- One of two discs that lead a ring magnet's flux into a steel pipe and roll on it. Two discs and one magnet make a driven wheel 68 across.
- Magnet: 64 outside, 40 bore, 12 thick, magnetised along its axis, remanence about 1.05 T, brittle.
- Hub: a 23.98 spigot for each disc, beside a flange 39.8 across and 12.1 thick that sets the discs' spacing. The flange has three M3 threads for each disc on a 32 circle, 7 deep.
- The wheel's outer end must stay free of projecting heads; its neighbour there is a fixed wall, 24.5 from the wheel's middle.
- Drive: up to 17 N m peak through one wheel, on rusty or greasy pipe.
- Needed: 2,400 a year.

This disc is magnetic circuit and tyre in one, so it has to be soft steel. Free-cutting 11SMnPb30 suits the turned shape and the quantity.

The thickness comes from the flux. Half the magnet's face, 980 mm², feeds across the disc toward the contact through (68 − 24) × 17 = 748 mm², or 675 mm² where a screw hole and its counterbore lie in the way. Even at the magnet's full 1.05 T the steel there sees about 1.5 T, short of saturation.

Tread, bore and the face toward the magnet are turned in one chucking, so the wheel runs true and the disc sits flat on the hub's flange. The tread is knurled for grip, and its corners have 0.8 chamfers. Three 3.4 holes on the 32 circle have counterbores 6 across and 6 deep. They sink the M3 heads and leave 11 mm of steel under them; an M3 × 16 then reaches 5 mm into the hub.

CAD program (CadQuery, mm):

```python
"""Pole ring. The tread is knurled on the lathe and drawn smooth. z = 0 is the face toward the magnet, 6.05 from the wheel's middle"""

import cadquery as cq

CLEAR = {3: 3.4, 4: 4.5, 5: 5.5, 6: 6.6, 8: 9.0}
COUNTERBORE = {3: 6.0, 4: 7.5}
WHEEL_D = 68
POLE_W, POLE_PCD, POLE_SINK = 17, 32, 6
HUB_D = 24

pole = (
    cq.Workplane("XY")
    .circle(WHEEL_D / 2)
    .circle(HUB_D / 2)
    .extrude(POLE_W)
    .edges("%CIRCLE")
    .chamfer(0.8)
    .faces(">Z")
    .workplane(origin=(0, 0, POLE_W))
    .polarArray(POLE_PCD / 2, 30, 360, 3)
    .cboreHole(CLEAR[3], COUNTERBORE[3], POLE_SINK)
)

result = pole
```
